- In an overrun this part, under a linear axis's carriage, hits a shock absorber at either end of the travel. One per axis, 400 a year.
- Datum: middle of the carriage leg's flat underside.
- The leg offers two M8 threads at ±18 mm along the travel, 18 mm deep.
- Absorber caps: 12 mm across, axes 42 mm below the datum and 14 mm inward. Each pushes with up to 1,500 N along the travel.
- Striking faces: 30 mm each way from the datum.
- Rollers turn on both sides, with at least 63.5 mm free between them, down to a thin cover whose floor lies 30 mm below the datum. The cover may be cut open but must not carry load.
- The beam's face is 31 mm inward. A sheet-metal switch flag is fixed underneath by two M4 screws at ±20 mm, 15 mm inward.

The blow lands 42 mm below the leg, so the moment on the joint is 1,500 × 42 = 63 N·m. A solid piece, milled from 6061-T6 bar, carries it straight up to the leg.

The post is 60 × 19 mm with round ends. It passes between the rollers with at least 1.75 mm each side and goes through the cover without touching it. Pivoting on the post's end, the two M8 screws share the moment with at most about 1.2 kN on one, far below their preload. The absorber also pushes 14 mm beside the screws' line, which twists the post about the vertical with 1,500 × 14 = 21 N·m. Thrust and twist together ask for 0.95 kN of grip at each screw. At a friction of 0.15 that takes 6.3 kN of preload, less than half of what a fully tightened M8 gives.

Under the cover, with 1 mm of air, the post widens into a foot 32 mm wide and 18.5 mm high. It reaches 22.5 mm inward, so the whole absorber cap meets flat metal at either end. The screw heads sit in 15 mm bores, 15.5 mm deep, which leaves 34 mm clamped. Two M4 threads beneath take the flag.

The model, in OpenSCAD:

```openscad
// Striker. z = 0 lies under the far leg. Its post stands in the roller cover's window, and the ends of its foot meet the buffers.

$fn = 96;

THIN = 18.5;  // the flat profiles of the series
CLEAR_8 = 9;  // clearance hole
LEG_Y = 53.5;  // middle of each carriage leg, and of its rollers
TABLE_Z = 130;
LEG_Z = TABLE_Z - THIN;
LEG_H = 32;
COVER_H = 30;
// its post, and its foot's corners, inner face (from the beam's middle) and underside (from the beam's underside, as TABLE_Z)
STRIKER_L = 60;
STRIKER_W = 19;
STRIKER_R = 2;
STRIKER_IN = 31;
STRIKER_Z = 30;
STRIKER_SCREW_X = 18;
STRIKER_GRIP = 34;
STRIKER_SEAT_D = 15;
STRIKER_H = LEG_Z - LEG_H - STRIKER_Z;
STRIKER_FOOT = STRIKER_H - COVER_H - 1;
FLAG_SCREW_X = 20;
FLAG_SCREW_Y = 38.5;
FLAG_TAP = 8;
eps = 0.01;

module striker_post() {
    hull()
        for (k = [1, -1])
            translate([k * (STRIKER_L - STRIKER_W) / 2, 0])
                circle(d = STRIKER_W);
}

// Its origin is the post's middle.
module striker_foot() {
    depth = LEG_Y + STRIKER_W / 2 - STRIKER_IN;
    translate([-STRIKER_L / 2, STRIKER_W / 2 - depth])
        offset(r = STRIKER_R)
            offset(delta = -STRIKER_R)
                square([STRIKER_L, depth]);
}

translate([0, 0, -STRIKER_H])
    difference() {
        union() {
            linear_extrude(STRIKER_H) striker_post();
            linear_extrude(STRIKER_FOOT) striker_foot();
        }
        for (k = [1, -1]) {
            translate([k * STRIKER_SCREW_X, 0, -eps]) {
                cylinder(d = CLEAR_8, h = STRIKER_H + 2 * eps);
                cylinder(d = STRIKER_SEAT_D, h = STRIKER_H - STRIKER_GRIP + eps);
            }
            translate([k * FLAG_SCREW_X, FLAG_SCREW_Y - LEG_Y, -eps]) {
                cylinder(d = 4, h = FLAG_TAP + eps);
                cylinder(d = 3.3, h = FLAG_TAP + 2.5 + eps);
            }
        }
    }
```
